This is the inner half of a toy robot's right foot, a hollow track pod. Widths run outward from the toy's centre plane, lengths back from a front datum, heights from the floor.
- Outer half: meets it at width 66. Shared track outline: arcs of radius 20.5 about (28, 22.5) and (188, 22.5), and 15.5 about (100, 63.5).
- Four 2.6 mm screws from the inner side at (19, 20), (78, 38), (142, 32), (190, 30), into 5.6 mm bosses ending at width 75.
- Ankle pin 5 x 24 at (102, 77), 80 N here. The leg swings 70 degrees; its cheek reaches in to width 63.2.
- Roller pins 3 x 12 at (10.5, 7) and (186, 7); rollers span widths 66 to 72.
- Link at (116.5, 60.5): 6.3 mm eye, widths 57.2 to 59.6, 130 N.
- A 5.5 mm nose peg rests at (83, 93.5), 63 N, and slides off forward.
- 60,000 a year.

The pod is a shallow shell full of pin seats and bosses, so it is moulded in ABS and drawn straight off sideways. The inner wall is 1.5 mm thick. The rim is 2.2 mm, which leaves 1.4 mm under the 0.8 mm tread grooves. Where the two meet, though, the wall starts 1.4 mm in from the track's edge, so along most of the track a plain inside corner would leave only 0.9 mm of plastic to join it to the rim. A 1.3 mm chamfer in that corner brings the joint to 1.5 mm, as thick as the wall itself.

Both kinds of pin sit in blind seats, so closing the pod traps them. Tubes carry the screw heads deep inside to the other half's bosses, and collars locate the boss tips.

The link turns on a 6 mm stud that ends 0.2 mm beyond its eye, so a washer-head screw can clamp on the stud and leave the link free. At 130 N and 1.6 mm lever the stud sees about 10 MPa. Ribs run from it to the ankle seat and the nearest screw.

The nose peg rests on a 3.6 mm fin whose front is rounded down, so the peg can slide off. A recess behind the ankle clears the leg's cheek by 0.5 mm.

CAD program (build123d, mm):

```python
"""Right pod inner."""

from functools import cache
from math import acos, atan2, cos, degrees, dist, radians, sin, tan
from build123d import *

WALL, THIN_WALL = 1.8, 1.5
DRAFT = 1
RIB_DRAFT = 0.6
PLAY = 0.3  # between a roller's side and the seat of its pin
SEAT = 0.1  # on the diameter of the seat of a trapped pin or a cemented peg
PILOT = 2.1
CLEAR = 2.9
BOSS, WELL = 5.6, 5.6
SPIGOT_H = 1.5
SPIGOT_PLAY = 0.25
STUD = 6  # pivots of the links and the nose
LEAD_IN = (0.4, 0.4)  # on the ends of studs and axles
ANKLE = (102, 77)
CRANK = (14.5, -16.5)  # from each leg pivot to the link's pivot beside it
LINK_FOOT = (ANKLE[0] + CRANK[0], ANKLE[1] + CRANK[1])
POD_IN = 60
POD_SEAM = 66
POD_HUBS = [(28, 22.5), (188, 22.5)]
TRACK = [(*POD_HUBS[0], 20.5), (*POD_HUBS[1], 20.5), (100, 63.5, 15.5)]
TREADS, GROOVE_W, GROOVE_H = 70, 1.3, 0.8
TOE = [(39, 53), (14, 48.5, 8), (6, 43.5, 8), (1, 31, 12), (1, 19, 12), (4, 8, 6), (11, 1.6, 6), (39, 1.6)]
TOE_POCKET = (7, 13, 25, 36)
FIN = [(52, 56), (53, 70, 15), (60, 84, 12), (70, 90, 8), (77, 90.8), (87, 90.8), (89, 73)]  # the nose's peg rides on it
FIN_T = 3.6
LUG_D = 23
LEG_NOTCH = (89.2, 135, 60)
POD_SCREWS = [(19, 20), (78, 38), (142, 32), (190, 30)]
POD_RIBS = [[ANKLE, LINK_FOOT], [ANKLE, POD_SCREWS[1]], [LINK_FOOT, POD_SCREWS[2]], [LINK_FOOT, (108, 18)], [LINK_FOOT, (88, 55)]]
POD_JOINT = 75  # where the bosses of the two halves meet
ROLLERS = [(10.5, 7), (186, 7)]
ROLLER_W = 6
ROLLER_X = 69
ROLLER_PIN, ANKLE_PIN = (3, 12), (5, 24)  # ISO 2338 pins, trapped between blind seats
LINK_IN = 54.8
LINK_T = 4.8
FOOT_EYE_T = 2.4
SIDE, TOP = Plane.YZ, Plane.XY


def rect(u0, u1, v0, v1, r=0):
    return [(u0, v0, r), (u1, v0, r), (u1, v1, r), (u0, v1, r)]


def shifted(points, by, closed=False):
    """The line that runs alongside, so far to the left."""
    count, result = len(points), []
    for i, p in enumerate(points):
        before = points[i - 1] if i or closed else None
        after = points[(i + 1) % count] if i < count - 1 or closed else None
        ways = [atan2(b[1] - a[1], b[0] - a[0]) for a, b in ((before, p), (p, after)) if a and b]
        bend = atan2(sin(ways[-1] - ways[0]), cos(ways[-1] - ways[0]))
        reach, way = by / cos(bend / 2), ways[0] + bend / 2
        radius = max(p[2] - (by if bend > 0 else -by), 0.5) if len(p) > 2 and p[2] else 0
        result.append((p[0] - reach * sin(way), p[1] + reach * cos(way), radius))
    return result


def strip(path, width, left=0.5):
    """A band along a path, with that share of its width on the left."""
    return shifted(path, width * left) + shifted(path, width * (left - 1))[::-1]


def belt(circles):
    """The outline round circles (u, v, radius) that are listed anticlockwise."""
    normals = [atan2(b[1] - a[1], b[0] - a[0]) - acos((a[2] - b[2]) / dist(a[:2], b[:2])) for a, b in zip(circles, circles[1:] + circles[:1])]
    corners = []
    for (u, v, r), before, after in zip(circles, normals[-1:] + normals, normals):
        half = radians(degrees(after - before) % 360) / 2
        corners.append((u + r / cos(half) * cos(before + half), v + r / cos(half) * sin(before + half), r))
    return corners


def sketch(plane, outline, inset=0):
    with BuildSketch(plane) as drawn:
        if isinstance(outline, tuple):
            with Locations(outline[:2]):
                Circle(outline[2] / 2 - inset)
        else:
            area = sum(a[0] * b[1] - b[0] * a[1] for a, b in zip(outline, outline[1:] + outline[:1]))
            corners = shifted(outline if area > 0 else outline[::-1], inset, closed=True)
            Polygon(*[c[:2] for c in corners], align=None)
            for u, v, radius in corners:
                if radius:
                    fillet(drawn.vertices().sort_by_distance((u, v, 0))[0], radius)
    return drawn.sketch


def drafted(plane, start, end, outline, taper, inset):
    way = plane.z_dir * (1 if end > start else -1)
    solid = extrude(sketch(plane.offset(start), outline, inset), abs(end - start), dir=way, mode=Mode.PRIVATE).solid()
    sides = [f for f in solid.faces() if abs(f.normal_at().dot(way)) < 0.5]
    return solid.draft(sides, Plane(plane.offset(start).origin, z_dir=way), taper) if taper else solid


def pad(plane, start, end, *outlines, taper=DRAFT, inset=0, edge=None, mode=Mode.ADD):
    """Extrudes outlines from start to end, narrowing by the draft; edge = (height, width) bevels the far end."""
    knee = end - edge[0] * (1 if end > start else -1) if edge else end
    solids = []
    for outline in outlines:
        solid = drafted(plane, start, knee, outline, taper, inset)
        if edge:
            solid = solid.fuse(drafted(plane, knee, end, outline, degrees(atan2(edge[1], edge[0])), inset + abs(knee - start) * tan(radians(taper))))
        solids.append(solid)
    add(solids, mode=mode)


def pocket(plane, start, end, *outlines, **how):
    pad(plane, start, end, *outlines, mode=Mode.SUBTRACT, **how)


def holes(plane, start, end, diameter, *spots):
    pocket(plane, start, end, *[(*s, diameter) for s in spots], taper=0)


def collars(plane, root, end, *spots):
    """Rings that locate the tips of the other half's bosses."""
    with BuildPart(mode=Mode.PRIVATE) as rings:
        pad(plane, root, end, *[(*s, BOSS + 3) for s in spots], taper=RIB_DRAFT)
        pocket(plane, end, root, *[(*s, BOSS + SPIGOT_PLAY) for s in spots], taper=RIB_DRAFT)
    add(rings.part)


def wells(plane, face, root, seat, end, *spots, hole=CLEAR):
    """Sunk seats for screw heads: a tube from the wall's inside (root) to end, hollow from the face to the seat."""
    mouth = WELL + 2 * abs(seat - face) * tan(radians(RIB_DRAFT))
    pad(plane, root, end, *[(*s, mouth + 3) for s in spots], taper=RIB_DRAFT)
    pocket(plane, face, seat, *[(*s, mouth) for s in spots], taper=RIB_DRAFT)
    holes(plane, seat, end, hole, *spots)


@cache
def tread():
    """The track's outline, with a groove between each two of its plates."""
    run = sketch(TOP, belt(TRACK)).face().outer_wire()
    half, points = GROOVE_W / 2 / run.length, []
    for k in range(TREADS):
        a, b = run.position_at((k + 0.5) / TREADS - half), run.position_at((k + 0.5) / TREADS + half)
        inward = Vector(a.Y - b.Y, b.X - a.X).normalized()
        inward *= 1 if inward.dot(Vector(TRACK[2][0], TRACK[0][1]) - a) > 0 else -1
        points += [(p.X, p.Y) for p in (a, (a + b) / 2 + inward * GROOVE_H, b)]
    return points


@cache
def make_left_pod_inner():
    floor = POD_IN + THIN_WALL
    with BuildPart() as piece:
        pad(SIDE, POD_SEAM, POD_IN + 1.5, tread())
        pad(SIDE, POD_IN + 1.5, POD_IN, belt(TRACK), inset=1.4, taper=30)
        pad(SIDE, POD_SEAM, POD_IN + 0.3, TOE, edge=(2.5, 2))
        pad(SIDE, POD_SEAM, POD_SEAM - FIN_T, FIN, edge=(0.8, 0.8))
        pad(SIDE, POD_SEAM, POD_IN + 0.3, (*ANKLE, LUG_D), edge=(1, 1))
        pocket(SIDE, POD_SEAM, floor, belt(TRACK), inset=WALL + 0.4, edge=(1.3, 1.3))  # the chamfer thickens the joint of wall and rim
        pocket(SIDE, POD_SEAM, floor + 0.6, TOE, inset=WALL + 0.8)
        pocket(SIDE, POD_SEAM, floor + 0.6, (*ANKLE, LUG_D), inset=WALL)
        pocket(SIDE, POD_SEAM, floor + 1.2, rect(ANKLE[0] + LUG_D / 2 - 0.5, *LEG_NOTCH[1:], ANKLE[1]))
        pad(SIDE, floor, floor + 1.1, rect(*TOE_POCKET), inset=-1.4, taper=20)
        pocket(SIDE, POD_IN - 1, POD_IN + 1, rect(*TOE_POCKET), taper=5)
        # seats of the ankle pin and the roller pins
        pad(SIDE, floor, POD_SEAM - 0.2, *[strip(rib, 2.2) for rib in POD_RIBS])
        pad(SIDE, floor, floor + 1.5, (*ANKLE, LUG_D - 3))
        pad(SIDE, floor, POD_SEAM, (*ANKLE, ANKLE_PIN[0] + 5.5))
        holes(SIDE, POD_SEAM, POD_IN + 1.6, ANKLE_PIN[0] + SEAT, ANKLE)
        pad(SIDE, floor, ROLLER_X - ROLLER_W / 2 - PLAY, *[(*r, ROLLER_PIN[0] + 2.8) for r in ROLLERS])
        holes(SIDE, ROLLER_X, ROLLER_X - ROLLER_PIN[1] / 2, ROLLER_PIN[0] + SEAT, *ROLLERS)
        wells(SIDE, POD_IN, floor, POD_JOINT - WALL, POD_JOINT, *POD_SCREWS)
        collars(SIDE, POD_JOINT, POD_JOINT + SPIGOT_H, *POD_SCREWS)
        # stud for the link
        pad(SIDE, POD_IN, LINK_IN + LINK_T - FOOT_EYE_T - 0.2, (*LINK_FOOT, STUD), taper=0, edge=LEAD_IN)
        pad(SIDE, floor, floor + 1.4, (*LINK_FOOT, 3.4 * STUD), taper=45)
        pad(SIDE, floor, POD_SEAM, (*LINK_FOOT, BOSS + 2))
        holes(SIDE, LINK_IN, POD_SEAM, PILOT, LINK_FOOT)
    return piece.part


left = make_left_pod_inner()

with BuildPart() as piece:
    add(left)
    mirror(about=Plane.YZ, mode=Mode.REPLACE)

result = piece.part
```
